Two sheet-steel tanks on a mower, one for oil and one for diesel, each need a threaded seat for a drain plug. The same piece should serve both.

Take the outside of the tank floor as datum. The floor is 2 mm steel with a 15 mm hole. Another plate lies 16 mm below it, with a 40 mm access hole on the same axis. The plug is M14 × 1.5 with 12 mm of thread; its head is 19 mm across, 3 mm thick, and closes on a flat seal.

The joint to the tank must stay tight under vibration and many oil changes. The only load is the plug's tightening torque. 160 a year.

Two millimetres of floor can't hold an M14 thread, so a thick ring is welded under the hole. I make it 12 mm long. The plug's flat seal, usually 1.5 mm thick, takes up some of its thread, so 10.5 mm engages, which is seven turns. With the seal and the 3 mm head it ends 16.5 mm below the floor. That is 0.5 mm into the access hole, where the 19 mm head has 10.5 mm of room all round.

The outside diameter is 28 mm. That overlaps the floor by 6.5 mm all round the 15 mm hole and keeps the weld away from the thread. It also gives the 19 mm plug head a full flat face for its seal, and leaves 6 mm all round in the access hole.

S235 bar welds readily to the tank. The lathe drills, taps and parts it off in one clamping, which keeps the sealing face square to the thread. The thread and the sealing face are masked when the tank is painted, because paint under the seal would creep and let the plug loosen.

CAD program (CadQuery, mm):

```python
"""Drain boss. M14 x 1.5 through. z = 0 is the outside of the tank floor, and z points down, toward the plug's head."""

import cadquery as cq

DRAIN_D = 28
DRAIN_L = 12
bore = 14

result = cq.Workplane("XY").circle(DRAIN_D / 2).circle(bore / 2).extrude(DRAIN_L)
```
